- Encloses the power and control boards of a delivery robot in a damp, drained space. 250 a year.
- Datum: the box's centre on the bulkhead's front face; x to the robot's left, y up.
- Boards: 140 × 110 mm at (0, -53) and 140 × 100 mm at (0, 58), mounted on the bulkhead itself, 5 mm off its face.
- Bulkhead holes: 4.5 mm at (±53, ±117).
- Lid: a flat plate with a 5 mm foam seal that wants squeezing by 30%. A screwdriver reaches it only at (±73, -117) and (±32, 118).
- Cables arrive with plugs already on, in six split rubber entries of 52 × 16 mm: below at x -34 and 24, left at y -50, 10 and 70, right at y 72.
- A pipe crosses 87 mm in front of the bulkhead, and a mast stands 112 mm in front of it, at x 47 to 67.
- The boards carry up to 90 A, so the box must not feed a fire.

The bulkhead already closes the back, so the box is only four walls, 156 × 228 × 60 mm, bedded on it in sealant. With no floor, it can be set over boards that are already mounted.

I mould it in flame-retardant ABS V0, in an aluminium tool. Walls are 3 mm with 1 degree of draft. The six cable notches are open at the rim, so a plugged cable is laid in rather than threaded through, and they need no slides in the tool.

Four bosses outside the walls take the lid's screws where a driver can reach. They stand 3.5 mm above the rim and stop the lid there, which squeezes the 5 mm foam by 30%. They are cored from below to keep thick plastic from sinking. Four short bosses, 16 mm high, take screws through the bulkhead. All eight stand outside the seal, so no screw hole leads into the box.

CAD program (build123d, mm):

```python
"""Control box."""

import math
from build123d import *

SIDES = (-1, 1)  # right, left
TAPPING_PILOT = 3.3
WALL = 3
DRAFT = 3
CONTROL_BOX = ((156, 228, 60), [(73, -117), (32, 118)], [(-90, -34), (-90, 24), (0, -50), (0, 10), (0, 70), (180, -72)], 53)  # a screwdriver passes mast and pipe to each of the lid's screws
BOSS_D = 11
ENTRY_SIZE = (52, 16)
BOX_DRAFT = 1
BOX_FOOT = 16
BOX_SEAL_ROOM = 3.5


def tan(degrees):
    return math.tan(math.radians(degrees))


def grid(size, centre=(0, 0)):
    return [(centre[0] + i * size[0] / 2, centre[1] + j * size[1] / 2) for i in SIDES for j in SIDES]


def box_screws(box):
    return [(side * u, v) for side in SIDES for u, v in box[1]]


def box_feet(box, centre=(0, 0)):
    return grid((2 * box[3], box[0][1] + BOSS_D - WALL - 2), centre)


def at_x(x):
    """Sketch in (y, z); the normal is +X."""
    return Plane.YZ.offset(x)


def at_z(z):
    return Plane.XY.offset(z)


def outline(corners):
    """A face through corners (x, y), or (x, y, radius) where they are rounded."""
    with BuildSketch() as sketch:
        Polygon(*[c[:2] for c in corners], align=None)
        for x, y, radius in (c for c in corners if len(c) > 2):
            fillet(sketch.vertices().sort_by_distance((x, y, 0))[0], radius)
    return sketch.sketch


def pad(plane, sketch, amount, mode=Mode.ADD, both=False):
    extrude(plane * sketch, amount, dir=plane.z_dir, both=both, mode=mode)


def cut(plane, sketch, amount, both=False):
    pad(plane, sketch, amount, Mode.SUBTRACT, both)


def circles(points, d):
    with BuildSketch() as sketch:
        with Locations(*points):
            Circle(d / 2)
    return sketch.sketch


def oblong(centre, size, radius=0, grow=0):
    """A rectangle with rounded corners, grown on all sides; half its height as the radius makes it a slot."""
    w, h = size[0] + 2 * grow, size[1] + 2 * grow
    with BuildSketch() as sketch:
        with Locations(centre):
            if not radius:
                Rectangle(w, h)
            elif 2 * radius == min(size):
                SlotOverall(max(w, h), min(w, h), rotation=90 * (h > w))
            else:
                RectangleRounded(w, h, radius + grow)
    return sketch.sketch


def entry_places(box):
    """In the middle of each cable entry, on the wall's outer face, with X outward."""
    size, _, entries, _ = box
    return [Rot(0, 0, way) * Pos(size[way // 90 % 2] / 2, along) * Rot(0, -BOX_DRAFT, 0) * Pos(0, 0, size[2] - ENTRY_SIZE[1] / 2) for way, along in entries]


def box_outline(box, grow=0):
    return oblong((0, 0), box[0][:2], 8, grow)


def entry_outline(grow=0, over=0):
    w, h = ENTRY_SIZE[0] / 2 + grow, ENTRY_SIZE[1] / 2
    return outline([(side * (w + (z - h) * tan(DRAFT)), z) for side in SIDES for z in (-h, h + over)[::side]])


def box_form(box, inset=0):
    with BuildPart() as form:
        extrude(box_outline(box, -inset), box[0][2], taper=BOX_DRAFT)
    return form.part


def boss_cores(box):
    with BuildPart() as cores:
        extrude(circles(box_screws(box), BOSS_D - 4.5), box[0][2] - 11, taper=BOX_DRAFT)
    return cores.part


box = CONTROL_BOX

top = box[0][2] + BOX_SEAL_ROOM
with BuildPart() as part:
    add(box_form(box))
    extrude(circles(box_screws(box), BOSS_D + 2), top, taper=BOX_DRAFT)
    extrude(circles(box_feet(box), BOSS_D - 2), BOX_FOOT, taper=BOX_DRAFT)
    add([box_form(box, WALL), boss_cores(box)], mode=Mode.SUBTRACT)
    extrude(at_z(box[0][2]) * box_outline(box, -1.5), BOX_SEAL_ROOM, taper=-BOX_DRAFT, mode=Mode.SUBTRACT)  # the seal runs past the bosses
    for points, z in ((box_screws(box), top), (box_feet(box), BOX_FOOT)):
        extrude(at_z(z) * circles(points, TAPPING_PILOT + 0.2), -BOX_FOOT, taper=0.6, mode=Mode.SUBTRACT)
    for place in entry_places(box):
        cut(Plane(place * at_x(0).location), entry_outline(over=1), WALL + 1, both=True)

result = part.part
```
